Each axle of our toy car needs a stop outside each of its two brackets, so that it can't wander sideways. That makes 400,000 a year.

The axle is a plain 2 mm rod (1.99 to 2.02). The bracket is 0.8 mm steel with a 2.15 hole, and its outer face is 18.2 mm from the car's middle. The stop sits 0.5 off that face and rubs on it lightly while turning at up to 1,200 rpm. A pulley hub begins at 30.

Watch the screw heads above: two pan heads, 4 mm across, sit 21.4 from the middle and 2.5 to each side of the axle, with their faces 1.9 above its centre. Keep within 4.2 mm diameter to clear their rounded edges.

The side load is the car's own weight, 1.1 N, when it is held on its side. A pupil fits the stop by hand from the axle's end.

The load is only 1.1 N, so a plain ring held by its own grip is enough. LDPE is soft: it can be stretched over the rod by hand with a generous interference, and it rubs quietly on steel.

The bore is 1.9, nominally 0.1 under the rod, and grips over 2.7 of its 3 mm length. A 0.3 lead-in at one end starts it on the rod.

The outside is 3.7 mm. That leaves about 0.3 to the rounded edges of the screw heads when the axle rides up in its hole, while the end face still has a ring about 0.6 wide to bear on the bracket around its 2.15 hole. The ring ends 21.7 from the car's middle, far short of the pulley. It is moulded whole in one mould half, with no side action.

CAD program (FreeCAD, mm):

```python
"""Collar; z = 0 is its inner end, with the lead-in, 18.7 from the car's middle, and z points outward along the axle."""

import FreeCAD as App
import Part
from FreeCAD import Vector

LEAD_IN = 0.3
COLLAR_FIT = (1.9, 3)  # this collar has no guide and grips from its lead-in on
COLLAR_D = 3.7
COLLAR_L = 3


def press_bore(bore, grip):
    """A hub's bore up from z = 0: lead-in and grip."""
    r = bore / 2
    mouth = Part.makeCone(r + LEAD_IN, r, LEAD_IN)
    return Part.makeCylinder(r, grip).fuse(mouth)


def collar_bore():
    return press_bore(*COLLAR_FIT)


collar = Part.makeCylinder(COLLAR_D / 2, COLLAR_L)
collar = collar.cut(collar_bore()).removeSplitter()

result = collar
Part.show(result)
```
